Before carrier tape is sealed, a fibre-optic head checks from above that each pocket is filled. This part holds the head over the track and lets it follow the tape width.

All distances are forward from the axis of an upright rod behind the track.

- Rod: 7.98 mm in diameter. The part grips it at any height and angle, and must come off upward.
- Tape: EIA-481, 8 to 72 mm wide. Its rear edge, the one with the sprocket holes, is always at 30 mm. The middle of its pockets is 5.25 mm from that edge on 8 mm tape and 35.95 mm on 72 mm tape, so it lies between 35.25 and 65.95 mm.
- Fibre head: an M4 barrel 30 mm long, with a 7 mm hexagon on top and a 7 mm nut below. It weighs 4 g and must be movable to the middle of any tape's pockets.
- The fibre leaves the head toward the rod and is tied down on the way.
- Metal above open components must not shed rust or flakes; alcohol is used for cleaning.
- Yearly quantity: 150.

The head has to reach every point from 35.25 to 65.95 mm in front of the rod. A slot does that with one nut to loosen, and no part to exchange.

The arm is a flat bar, 83 × 15.5 × 6 mm, milled from 6061 and anodised so that it neither rusts nor flakes. With 4 g at its end, 6 mm is stiff enough.

- **Slot.** It is 4.2 mm wide for the M4 barrel, and lets the barrel's centre go from 34 to 68 mm. That covers the middle of the pockets on every tape from 8 to 72 mm. Hexagon and nut, both 7 mm wide, bear on its two sides.
- **Rod hole.** An 8 mm through hole slides over the rod from above. An M3 screw from the rear end clamps it; 10 mm of metal behind the axis gives that screw 6 mm of thread.
- **Between them** the bar is solid for 28 mm, where a cable tie can go round it and hold the fibre.

The slot lies 4 mm to one side of the rod's axis. Upright corners are rounded to 1 mm.

The part in OpenSCAD (millimetres):

```openscad
// Sensor arm. Origin: underside, on the rod's axis.

$fn = 96;
eps = 0.01;

SENSOR_ARM_T = 6;
FIBRE_X = 4;

module slot(length, d) {
    hull()
        for (y = [-length / 2, length / 2])
            translate([0, y]) circle(d = d);
}

module outline() {
    offset(r = 1) offset(delta = -1)
        translate([-7, -73]) square([15.5, 83]);
}

difference() {
    linear_extrude(SENSOR_ARM_T) outline();

    translate([0, 0, -eps])
        linear_extrude(SENSOR_ARM_T + 2 * eps) {
            circle(4);
            translate([FIBRE_X, -51])
                slot(34, 4.2);  // reaches the pockets of every tape width
        }

    translate([0, 10 + eps, SENSOR_ARM_T / 2])
        rotate([90, 0, 0])
            cylinder(d = 3, h = 10 + eps);
}
```
